- 1,600 a year: one on each side of a robot's sack gripper.
- Datum: the inner face of the gripper's upright side plate, at the middle of its length and level with its lower edge. The plate reaches 135 mm to either side.
- The plate is screwed to the rail by four M8 at ±112 mm, 20 and 60 mm up.
- Three cross bars lie under the rail, each held by one M8 from below at −146, −40 and +40 mm, 20 mm in from the plate. The last two carry the lift and the sack: about 550 N down on each rail, jolts included, and up to 940 N upward when the lift presses on a sack.
- Users clamp on sensors and sack guides anywhere along it without drilling. They want at least 250 mm beyond the plate at both ends, for 10 kg at the tip.
- Room inward from the plate: 68 mm, up to a terminal box.
- Dust and rough handling.

Fittings that may sit anywhere call for slots along the whole length, and a constant section with slots is what extruded aluminium profile gives. I take stock 40 × 80 in 6063-T6, stood on edge. Each 80 mm side has two slots, 20 and 60 mm up, which meet the plate's screws. The slot in the middle of the lower face lies 20 mm in and meets the cross bars. With the one on top that makes six, all 8 mm wide at the mouth and 12 deep. The 40 mm width stays well clear of the terminal box.

Strength doesn't decide the size. Ten kilograms at the end of a 335 mm overhang make 33 N m, and the section's modulus is about 26,000 mm³, so the stress is near 1.3 N/mm². One hollow in the core saves weight.

The rail is 890 mm long, which leaves 335 mm beyond the plate at one end and 285 at the other. Sawing to length is the only cut; then its sharp edges are broken.

CAD program (OpenSCAD, mm):

```openscad
// Gripper rail, drawn along Z from its end at -470 mm. The middle of its section lies on the origin, and Y points up.

$fn = 96;

profile = [40, 80];
profile_x = [-470, 420];
slot_depth = 12;
eps = 0.01;

// One slot of size 8, open at y = 0 and going in along +y.
module slot() {
    polygon([
        [-4, -eps], [-4, 4], [-10, 4], [-10, 7], [-5, slot_depth],
        [5, slot_depth], [10, 7], [10, 4], [4, 4], [4, -eps]
    ]);
}

module hollow() {
    polygon([
        [-16, -6], [-6, -12], [6, -12], [16, -6],
        [16, 6], [6, 12], [-6, 12], [-16, 6]
    ]);
}

// 40 x 80 with six slots of size 8: the outline, and the one hollow in its middle.
module profile_section() {
    w = profile[0];
    h = profile[1];
    difference() {
        square(profile, center = true);
        for (a = [0, 180]) rotate(a) {
            translate([0, -h / 2]) slot();
            for (mid = [-h / 4, h / 4])
                translate([w / 2, mid]) rotate(90) slot();
        }
        hollow();
    }
}

linear_extrude(height = profile_x[1] - profile_x[0])
    profile_section();
```
